Two gear shafts cross one cheek of a robot's wrist. Each needs a bearing housing that can be drawn out from outside; one design serves both places. The datum is the machined seat in the cheek, + outward.

The cheek's bore is 50 mm, from -23 to 0 at the first place and deeper at the second. Four M5 threads surround it at 45° on a 64 mm circle. A shim, nominally 0.5 mm, lies on the seat to set the gear mesh. Each shaft has two 6002 bearings, 32 mm outside, at -47 to -38 and -3 to +6, with a 35 mm spacer between their inner rings.

At the first place the housing is also the wrist's pivot: a 50 mm bearing sits on it from -45.5 to -33.5, and a lip seal from there to -25.5. Allow 7.4 kN there, swinging at 150°/s. A gear turns from +12.5, a mitre hub ends at -50, and the seat is 80 mm wide. We need 2,000 a year.

Everything here is concentric, so it is a turned sleeve in C45. Both bearing seats and the outside are ground in one holding, which keeps the gears true to the pivot.

The outside is 49.98 mm and slides through cheek, seal and pivot bearing; a 2 mm taper at the nose leads it in. At 150°/s the seal rubs at under 0.1 m/s, so a ground surface does without hardening. The pivot load acts 16.5 mm from the cheek's bore: 122 N m, or about 11 MPa in the 50 / 28 mm section.

The web between the bearings is 34.95 mm long, 0.05 less than the spacer, so tightening the shaft never loads the balls sideways. The flange is 76 mm across and 5.5 thick, and its screw heads clear the gear by 1.5 mm. Besides the four screw holes it has two M5 threads. Jacking screws in these push on the cheek through the shim and draw the housing against its fits.

The model, in FreeCAD:

```python
"""Cartridge. z runs outward along the shaft from the wrist's middle plane, so the seat in the cheek lies at z = 80."""

import math
import FreeCAD as App
import Part
from FreeCAD import Vector

CLEARANCE = {5: 5.5}  # ISO 273, medium
LEAD_IN = 0.5  # chamfer on seats, spigots and shaft ends
PILOT = 0.02
SEAT = 0.01


def polar(radius, angle):
    return radius * math.cos(math.radians(angle)), radius * math.sin(math.radians(angle))


def holes(d, depth, angles):
    """Holes sunk against z from the outer face, on the pitch circle of the screws."""
    return [Part.makeCylinder(d / 2, depth, Vector(*polar(64 / 2, a), GEAR_FLOOR + 6 - depth)) for a in angles]


SHIM = 0.5
GEAR_FLOOR = 80
CROSS_FLOAT = 0.05

pilot = (50 - PILOT) / 2
flange = 76 / 2
seat = (32 + SEAT) / 2
bore = 28 / 2

outside = [
    (48 / 2, 33),
    (pilot, 35),
    (pilot, GEAR_FLOOR + SHIM),
    (flange - LEAD_IN, GEAR_FLOOR + SHIM),
    (flange, GEAR_FLOOR + SHIM + LEAD_IN),
    (flange, 86 - LEAD_IN),
    (flange - LEAD_IN, 86),
]
inside = [
    (seat + LEAD_IN, 33),
    (seat, 33 + LEAD_IN),
    (seat, 42),
    (bore + LEAD_IN, 42),
    (bore, 42 + LEAD_IN),
    (bore, 77 - CROSS_FLOAT - LEAD_IN),
    (bore + LEAD_IN, 77 - CROSS_FLOAT),
    (seat, 77 - CROSS_FLOAT),
    (seat, 86 - LEAD_IN),
    (seat + LEAD_IN, 86),
]

points = [Vector(r, 0, z) for r, z in outside + inside[::-1]]
profile = Part.Face(Part.makePolygon(points + points[:1]))
cartridge = profile.revolve(Vector(0, 0, 0), Vector(0, 0, 1), 360)

CARTRIDGE_SCREWS = holes(CLEARANCE[5], 6 + 1, (45, 135, 225, 315))
JACKING_SCREWS = holes(5, 8, (90, 270))

result = cartridge.cut(CARTRIDGE_SCREWS + JACKING_SCREWS)
Part.show(result)
```
